This is the right-hand main member under a tilting wheelchair seat. It links the seat's cross tubes with the two pivots on which the seat tilts.

Origin: the rear pivot, with X forward along the seat and Y up. A stud of 12 mm diameter for a roller is fixed there. The front pivot is a 16 mm pin at (178, 35); the link that pushes on it lies further out, its middle 26.7 mm beyond your outer face. Two cross tubes, 25.4 mm square, run through to the seat rails, with centres at (80, 38.3) and (455, 38.3). Their tops and yours lie level at Y = 51, where the seat pan rests.

The worst load comes when a 160 kg user stands on the footplates: the front tube then presses down with 1.5 kN, and the rear one lifts with about 0.7 kN. The front pin pushes backwards with about 10 kN, which the cross tubes take on. It works outdoors. One per chair, 300 a year; the left side is a separate part.

Apart from the link's push on the front pin, the loads lie close to one upright plane, so a plate on edge suits: S355, 12.7 mm thick, laser-cut, with pivot holes finished in a jig, then welded and powder coated.

The top edge is straight for the pan, 496 mm long. Two notches, 25.6 mm wide and open at the top, take the cross tubes, which locates them for welding and keeps their tops level.

Depth follows the moment. At the front pivot it is 1.5 kN x 277 mm = 416 N m. The plate is 46 mm deep there, and with the 16 mm hole taken out the stress from upright bending is about 135 MPa. Just behind the pin its push adds compression, but there is less bending: about 98 MPa. Further forward the lower edge rises to leave 34 mm, which sees 120 MPa where that depth begins. Under the front tube 8.6 mm remain, enough because hardly any moment is left at that end.

The thickness follows from the front pin. The link pushes 33 mm outside the plate's middle, so its 10 kN also bends the plate sideways with 330 N m. The lengths ahead of the pin and behind it share that about equally, which adds some 140 MPa to the 95 MPa of upright bending just ahead of the pin: about 235 MPa, while S355 yields at 355. A plate of 9.53 mm would see about 360 MPa there.

The 3.2 mm that this takes over a 9.53 mm plate lie on the inner face, because the link's distance is set from the outer one. The front pin and the root of the roller's stud must each be 3.2 mm longer to suit. The seat pan's two right-hand screw holes must move 3.2 mm towards the middle, with the tabs that are welded to the inner face. This is asked of the designers of those parts.

Round the 12 mm stud hole the outline swells to a 15 mm radius.

CAD program (CadQuery, mm):

```python
"""Right seat bearer, drawn in the seat's coordinates: the rear pivot, the brief's origin, lies at (32, -136)."""

import math
import cadquery as cq

T13 = 12.7
OUTER_FACE = 9.53  # its place along Z, set by the link; the thickness goes inward from it
PIN_HOLE = 16
ROLLER_BORE = 12
CROSS_TUBE = 25.4
SEAT_SLIDER, SEAT_LINK = (32, -136), (210, -101)
RAIL_V = -85
CROSS_U = (112, 487)
SUB_RAIL = [(12, RAIL_V, 6), (18, -136), (42, -147), (150, -140, 60), (290, -119, 60), (508, -119, 5), (508, RAIL_V)]


def outline(plane, corners):
    """A closed wire on the workplane through corners (x, y) or (x, y, radius)."""
    points, ends = [cq.Vector(c[0], c[1]) for c in corners], []
    for k, corner in enumerate(corners):
        here = points[k]
        if len(corner) > 2:
            back = (points[k - 1] - here).normalized()
            on = (points[(k + 1) % len(points)] - here).normalized()
            half = back.getAngle(on) / 2
            reach = corner[2] / math.tan(half)
            middle = here + (back + on).normalized() * (corner[2] / math.sin(half) - corner[2])
            ends.append((here + back * reach, middle, here + on * reach))
        else:
            ends.append((here,))
    wire = plane.moveTo(ends[-1][-1].x, ends[-1][-1].y)
    for end in ends:
        wire = wire.lineTo(end[0].x, end[0].y)
        if len(end) > 1:
            wire = wire.threePointArc((end[1].x, end[1].y), (end[2].x, end[2].y))
    return wire.close()


inner = cq.Workplane("XY", origin=(0, 0, OUTER_FACE - T13))

tube_notches = (
    inner.pushPoints([(u, RAIL_V) for u in CROSS_U])
    .rect(CROSS_TUBE + 0.2, 2 * CROSS_TUBE)
    .extrude(T13)
)

result = (
    outline(inner, SUB_RAIL)
    .extrude(T13)
    .union(inner.pushPoints([SEAT_SLIDER]).circle(15).extrude(T13))
    .cut(tube_notches)
    .cut(inner.pushPoints([SEAT_SLIDER]).circle(ROLLER_BORE / 2).extrude(T13))
    .cut(inner.pushPoints([SEAT_LINK]).circle(PIN_HOLE / 2).extrude(T13))
)
```
